We need the body of a free-running castor wheel, 240 a year, for a heavy indoor cart.

Datum: the wheel's middle plane, on the axle. The fixed axle is 50 mm in diameter. Its shoulder and its end washer hold the bearings' inner rings between z = -40 and 40. We stock sealed ball bearings of 50 x 90 x 20 mm, with a static rating of 23 kN, and a 40 mm spacer for their inner rings.

A polyurethane tyre, 350 mm outside and 294 mm in the bore, 100 mm wide, is cured onto the body. The wheel takes up to 10 kN downward when it meets a floor joint, and 2.5 kN sideways at the floor as the castor swings round. It turns at 23 rpm. Floors are dusty.

Side force decides the hub. At the floor it makes 2.5 kN x 175 mm. Two bearings at the ends of an 80 mm hub, 60 mm apart between centres, answer with 7.3 kN each. With half the wheel load that makes about 12 kN, well inside 23 kN.

Hub, web and rim are one sand casting in ductile iron, which takes shocks and repays its pattern at this number. The hub is 112 mm across at its ends, leaving 11 mm of metal round each bearing. A 16 mm web joins it to a rim 14 mm thick at the edges. Draft of 3° and 6 mm fillets let the pattern leave the sand.

Turning finishes the rim for the tyre, and the two bearing seats at 89.98 mm for a light press fit. Each seat is 20 mm deep and ends at a shoulder, with an 80 mm bore between them.

The part in build123d (millimetres):

```python
"""Castor core."""

from math import radians, tan
from build123d import *

WHEEL_W = 100
CORE_D = 294
RIM_ID, WEB_T, CAST_DRAFT, CAST_FILLET = 266, 16, 3, 6
WHEEL_BEARING = (50, 90, 20)
HUB_D = 112
HUB_L = 80
HUB_BORE = 80
LEAD = 0.5


def outline(points):
    """A closed outline; a third number rounds that corner."""
    with BuildSketch() as sketch:
        area = sum(a[0] * b[1] - b[0] * a[1] for a, b in zip(points, [*points[1:], points[0]]))
        Polygon(*[p[:2] for p in (points if area > 0 else points[::-1])], align=None)
        for x, y, r in (p for p in points if len(p) > 2):
            fillet(sketch.vertices().sort_by_distance((x, y, 0))[0], r)
    return sketch.sketch


def half_section(points):
    """Half the section of a round piece as (diameter, z); a third number chamfers that corner, or rounds it if negative."""
    spots, corners = [Vector(p[0] / 2, p[1]) for p in points], []
    for k, (p, spot) in enumerate(zip(points, spots)):
        if len(p) > 2 and p[2] > 0:
            corners += [tuple(spot + (other - spot).normalized() * p[2])[:2] for other in (spots[k - 1], spots[(k + 1) % len(spots)])]
        else:
            corners.append((spot.X, spot.Y, *[-r for r in p[2:]]))
    return Plane.XZ * outline(corners)


def rim_section(web_end):
    """Rim and web of a cast core, from the web's inner end round to it again."""
    root = RIM_ID - 2 * (WHEEL_W - WEB_T) / 2 * tan(radians(CAST_DRAFT))
    side = [(root, WEB_T / 2, -CAST_FILLET), (RIM_ID, WHEEL_W / 2), (CORE_D, WHEEL_W / 2)]
    return [*[(d, -z, *r) for d, z, *r in web_end + side], *(web_end + side)[::-1]]


seat, depth = WHEEL_BEARING[1] - 0.02, HUB_L / 2 - WHEEL_BEARING[2]
root = HUB_D + (HUB_L - WEB_T) * tan(radians(CAST_DRAFT))
with BuildPart() as part:
    revolve(half_section(rim_section([(HUB_BORE, depth), (seat, depth), (seat, HUB_L / 2, LEAD), (HUB_D, HUB_L / 2), (root, WEB_T / 2, -CAST_FILLET)])), Axis.Z)

result = part.part
```
